- Function: the stud on which a work shoe is coupled to a wearable seat's side arm. The shoe turns on it, clicks on blind and is released by a latch.
- Datum: z = 0 on the outer face of the arm's slider lid, z toward the shoe.
- Lid: glass-filled polyamide, from z = -4.2 to 0 mm; nothing may stand out behind it.
- Shoe housing: a wall from z = 0.3 to 3.7 with a 14.2 mm hole.
- Latch: a plate 2.6 mm thick, in a space from z = 3.7 to 6.7. It closes to 3.25 mm from the axis and can lift by 4 mm.
- Beyond it, a ring with a 10.2 mm bore from z = 6.7, ending at a magnet at z = 13.3.
- Load: 190 N across the stud if the foot slips, acting 63 mm from z = 0 on the shoe's side.
- Wet, dirty floors. 3,000 a year.

A slip bends the stud with 190 N x 63 mm = 12 Nm, which a thin latch cannot take. So the stud has two bearings, one on each side of the latch: a 14 mm journal in the housing and a 10 mm head in the ring. Between them a 6.5 mm groove takes the latch. If the ring holds the whole couple, the groove sees about 310 MPa, once, against a yield near 375; it is the weak point.

The head ends in a cone of 40 degrees half angle with a 4.3 mm tip. It finds the hole, lifts the latch and stops 0.6 mm short of the magnet, which needs steel to pull on.

In the lid sits a 16 mm flange, 1.2 mm thick, behind a 10 mm neck; the lid is moulded round both. Everything is round, so free-cutting steel is turned from bar and zinc plated.

The model, in FreeCAD:

```python
"""Shoe stud."""

import math
import FreeCAD as App
import Part
from FreeCAD import Vector

PLAY = 0.2
LEAD_IN = 0.5
LID_T = 4.2
SHOE_STUD_D = 10
SHOE_GROOVE_D = 6.5
SHOE_FLANGE = (16, 1.2)
SHOE_JOURNAL_D = 14
SHOE_LAND, SHOE_CONE = 2.6, 40  # of the head, and the half angle of the cone that lifts the latch
SHOE_CAP_T = 13
SHOE_CAP_WALL = 3.4
SHOE_GAP = 0.3
LATCH_T = 2.6


def tan(degrees):
    return math.tan(math.radians(degrees))


def shoe_stud_profile():
    """From the slider's lid toward the shoe: flange, the groove that the lid fills, journal, latch groove, head and cone."""
    r, groove, flange, journal, back = SHOE_STUD_D / 2, SHOE_GROOVE_D / 2, SHOE_FLANGE[0] / 2, SHOE_JOURNAL_D / 2, -LID_T
    start, tip = SHOE_GAP + SHOE_CAP_WALL, SHOE_GAP + SHOE_CAP_T - 0.6
    end = start + LATCH_T + 2 * PLAY
    return [(0, back), (flange, back), (flange, back + SHOE_FLANGE[1]), (r, back + SHOE_FLANGE[1]), (r, 0),
            (journal, 0), (journal, start - LEAD_IN), (journal - LEAD_IN, start), (groove, start), (groove, end), (r, end), (r, end + SHOE_LAND),
            (r - (tip - end - SHOE_LAND) * tan(SHOE_CONE), tip), (0, tip)]


points = [Vector(x, 0, z) for x, z in shoe_stud_profile()]
profile = Part.Face(Part.makePolygon(points + points[:1]))
stud = profile.revolve(Vector(0, 0, 0), Vector(0, 0, -1), 360)

result = stud
Part.show(result)
```
